Arm-side half of the flexion joint in a prosthetic wrist. Datum: flexion axis; X to the hand, Y along the axis, Z to the back of the hand.
- Holds two 4 mm pins, pressed in from outside. The hand's two cheeks, 13.5 mm in radius, lie at Y ±4 to ±8.
- Bolts to a flat base at X -16.5: four M2.5 on a 13.4 mm radius at 45°.
- The hand's stops need a face at X -14.
- A lock slide, 1.7 mm thick, sends two teeth, at Y ±4 to ±8, to X -12.3. It shifts 4.4 mm toward +Y and must stop at both ends.
- A sprung 3 mm cross pin, 24 mm long, centres the hand 6° back, pressing toward the axis.
- Anchors two 1.5 mm spring legs at Z 7.5, Y 12.5 and -18.3.
- A 4.5 mm wire grommet at Z -4.
- Fingertips reach buttons at both sides.
- 5 N m when locked. 300 a year.

Lugs, stop face and lock slot must stay true to one another under 5 N m, so they are one piece of milled 7075.

The plate fills the space from the base at X -16.5 to the stop face at -14, so it is 2.5 mm thick; its screws are countersunk to leave that face clear. Two lugs, 4 mm thick, stand 0.1 mm outside the cheeks and hold the pins by a press fit.

The front of each lug is cut into two lobes of 2.2 mm radius, with the valley turned 6° back. The cross pin rests in both valleys, and when the hand is bent it has to climb a lobe, which drives the hand home from up to 35° away.

The lock's teeth pass through a slot 1.8 mm wide. Its ends stop the slide in both positions, so no further stop is needed. Round bites at both sides let a fingertip follow the buttons in. Holes of 6 mm in plate and lugs take out mass.

The part in build123d (millimetres):

```python
"""Wrist fork."""

import math
from build123d import *

PRESS = 0.02
CLEAR = {2: 2.3, 2.5: 2.8, 3: 3.3}
SUNK_HEAD = 2.24
PIN = 4


def polar(r, angle):
    return r * math.cos(math.radians(angle)), r * math.sin(math.radians(angle))


WRIST_POSE = 6
ROCKER_R = 13.5
CHEEK_Y = (4, 8)
NOTCH = (1.8, 1.5)
PLATE_X = -14
BASE_X = (-21.5, -16.5)
WRIST_LUG_Y = (8.1, 12.1)
WRIST_LUG_R = 6.4
WRIST_PLATE = (42, 30, 12.5)
PLATE_HOLE, PLATE_HOLES = 6, [(0, -10.6), (0, 10.6)]
WRIST_SCREWS = [polar(13.4, 45 + 90 * k) for k in range(4)]
SLIDE_TRAVEL = 4.4
FINGER_ROOM = (24, [(-31.3, 0), (31.3, 0)])
WIRE_WAY = (4.5, -4)
TORSION_D = 15
TORSION_WIRE = 1.5
TORSION_TURNS = 3
TORSION_PITCH = 1.6
TORSION_Y = 13
FORK_LEG = -0.32
LOBE_R = 2.2
LOBE_ANGLE = 35
LUG_HOLE = (6, -7.6)
LOBE_AT = polar(WRIST_LUG_R - LOBE_R, LOBE_ANGLE)
SIDE = Plane.XZ  # its normal is -Y


def outline(corners):
    """A polygon; a corner's third number is its radius."""
    edges, ends = [], []
    for before, corner, after in zip(corners[-1:] + corners[:-1], corners, corners[1:] + corners[:1]):
        at, r = Vector(*corner[:2]), corner[2] if len(corner) > 2 else 0
        back, on = (Vector(*before[:2]) - at).normalized(), (Vector(*after[:2]) - at).normalized()
        half = math.radians(back.get_angle(on)) / 2
        ends.append((at + back * (r / math.tan(half)), at + on * (r / math.tan(half))))
        if r:
            edges.append(Edge.make_three_point_arc(ends[-1][0], at + (back + on).normalized() * (r / math.sin(half) - r), ends[-1][1]))
    edges += [Edge.make_line(a[1], b[0]) for a, b in zip(ends, ends[1:] + ends[:1]) if (a[1] - b[0]).length > 1e-6]
    face = Face(Wire(edges))
    return face if face.normal_at().Z > 0 else -face


def slab(shape, start, end, plane=Plane.XY, mode=Mode.ADD):
    """Extrudes a flat shape between two heights over a plane."""
    return extrude(plane.offset(start) * shape, amount=end - start, dir=plane.z_dir, mode=mode)


def boss(d, start, end, spots=((0, 0),), plane=Plane.XY, mode=Mode.ADD):
    with BuildSketch() as rounds:
        with Locations(*spots):
            Circle(d / 2)
    slab(rounds.sketch, start, end, plane, mode)


def bore(d, start, end, spots=((0, 0),), plane=Plane.XY):
    boss(d, start, end, spots, plane, Mode.SUBTRACT)


def lathe(profile, plane=Plane.XY, mode=Mode.ADD):
    """Revolves a profile of radii and heights about the plane's normal."""
    revolve(plane.location * (SIDE * outline(profile)), Axis(plane.origin, plane.z_dir), mode=mode)


def lead_in(d, height, into, size=0.3, spots=((0, 0),), plane=Plane.XY):
    """Chamfers the mouth of a hole that goes down (-1) or up (1) from that height."""
    for spot in spots:
        lathe(
            [(0, height), (d / 2 + size, height), (d / 2 - 0.1, height + into * (size + 0.1)), (0, height + into * (size + 0.1))],
            Plane(plane.location * Pos(*spot)),
            Mode.SUBTRACT
        )


def oval(size, inset=0.0):
    with BuildSketch() as shape:
        RectangleRounded(size[0] - 2 * inset, size[1] - 2 * inset, size[2] - inset)
    return shape.sketch.face()


def slot(a, b, width):
    with BuildSketch() as shape:
        SlotCenterPoint((Vector(a) + Vector(b)) / 2, b, width)
    return shape.sketch.face()


TORSION_STARTS = (TORSION_Y, -TORSION_Y - TORSION_PITCH * TORSION_TURNS)


def leg_holes(turns):
    """Where the legs of the two centring springs lie, so many turns of wire from the first coil."""
    return [(y + TORSION_PITCH * turns, TORSION_D / 2) for y in TORSION_STARTS]


r, notch = WRIST_LUG_R, LOBE_AT[0] - LOBE_AT[1] + LOBE_R * math.sqrt(2)
with BuildPart() as fork:
    slab(oval(WRIST_PLATE), BASE_X[1], PLATE_X, Plane.YZ)
    bore(FINGER_ROOM[0], BASE_X[1], PLATE_X, FINGER_ROOM[1], Plane.YZ)
    with BuildSketch(mode=Mode.PRIVATE) as lug:
        add(slot((2 * PLATE_X, 0), (0, 0), 2 * r))
        split(bisect_by=Plane.YZ.offset(PLATE_X))
        add(Rot(Z=WRIST_POSE) * outline([(notch, 0, 1.1), (notch + r, -r), (notch + r, r)]), mode=Mode.SUBTRACT)
        fillet(lug.vertices().sort_by(Axis.X)[-2:], LOBE_R)
    for side in (-1, 1):
        slab(lug.sketch, side * WRIST_LUG_Y[0], side * WRIST_LUG_Y[1], SIDE)
    bore(LUG_HOLE[0], -WRIST_LUG_Y[1], WRIST_LUG_Y[1], [(LUG_HOLE[1], 0)], SIDE)
    bore(PIN - PRESS, -WRIST_LUG_Y[1], WRIST_LUG_Y[1], plane=SIDE)
    slab(slot((0.25 - CHEEK_Y[1], 0), (CHEEK_Y[1] + SLIDE_TRAVEL - 0.25, 0), NOTCH[0]), BASE_X[1], NOTCH[1] - ROCKER_R, Plane.YZ, Mode.SUBTRACT)
    bore(WIRE_WAY[0], BASE_X[1], PLATE_X, [(0, WIRE_WAY[1])], Plane.YZ)
    bore(PLATE_HOLE, BASE_X[1], PLATE_X, PLATE_HOLES, Plane.YZ)
    bore(CLEAR[2.5], BASE_X[1], PLATE_X, WRIST_SCREWS, Plane.YZ)
    lead_in(CLEAR[2.5], PLATE_X, -1, (2.5 * SUNK_HEAD - CLEAR[2.5]) / 2, WRIST_SCREWS, Plane.YZ)
    bore(TORSION_WIRE + 0.1, BASE_X[1], PLATE_X, leg_holes(FORK_LEG), Plane.YZ)

result = fork.part
```
